This cushion ends the inward stroke of a front shock absorber. It hangs on the 18 mm rod under a steel plate 56 mm across; measure everything down from that plate.

A flat disc, 45 mm across, comes up from below. It must come to rest 11 mm from the plate with 7 kN on it, and the cushioning should start at least 20 mm earlier, softly at first. An aligned nylon ring with a 60 mm bore surrounds the space from 8.5 to 28.5 mm; until the main spring is seated, only your part holds that ring up.

You also carry the rod's dust boot: a tube 57 mm outside whose 1.5 mm thick top lip has a 48.4 mm opening. A fitter must be able to unsnap it by hand. Wet, gritty, freezing. 12,000 a year.

Solid rubber cannot shorten by two thirds, so the stop is moulded polyurethane foam. At 36 mm free height it reaches 11 mm after losing 70%, where the foam blocks, and it works over 25 mm.

The start is soft because the nose is slightly crowned and a waist, 43.6 mm across with its corner rounded, yields before the thicker parts do.

Its 17 mm bore grips the 18 mm rod, so nothing else is needed to hold it. A 62 mm belly, about 22 mm below the plate, is squeezed 1 mm a side in the nylon ring and carries it until the spring takes over.

Near the nose a groove 49 mm in diameter and 2 mm wide takes the boot's lip. The 55 mm collar below it is soft enough for the lip to be pulled off over it by hand. All outer corners are rounded for the mould.

CAD program (CadQuery, mm):

```python
"""Bump stop. Its origin is the centre of the nose; z runs up to the steel plate at 36.
A crowned nose and a waist make it progressive; the groove takes the boot, the belly grips the nylon ring."""

import cadquery as cq

bump_h = 36
bump_d, bump_bore, bump_waist_d, bump_collar_d, bump_groove_d, bump_groove_z, bump_groove_w = 62, 17, 42, 55, 49, 4.5, 2
boot_d = 57
retainer_d = 56


def section(*corners):
    """A half section to revolve about z, through corners (r, z) or (r, z, fillet radius)."""
    points = [c[:2] for c in corners]
    sketch = cq.Sketch().polygon(points + points[:1])
    for r, z, radius in (c for c in corners if len(c) == 3):
        sketch = sketch.reset().vertices(cq.selectors.NearestToPointSelector((r, z, 0))).fillet(radius)
    return sketch.reset()


r, collar, g, low, high = bump_d / 2, bump_collar_d / 2, bump_groove_d / 2, bump_groove_z, bump_groove_z + bump_groove_w
stop = cq.Workplane("XZ").placeSketch(section(
    (bump_bore / 2, 0), (14, 0, 3), (collar, 0.8, 1.5), (collar, low, 0.5), (g, low), (g, high),
    (boot_d / 2 - 0.5, high, 1), (r, high + 5, 3), (r, high + 10, 3), (bump_waist_d / 2, high + 18, 3),
    (retainer_d / 2 - 1, bump_h, 3), (bump_bore / 2, bump_h))).revolve(360, (0, 0, 0), (0, 1, 0))

result = stop
```
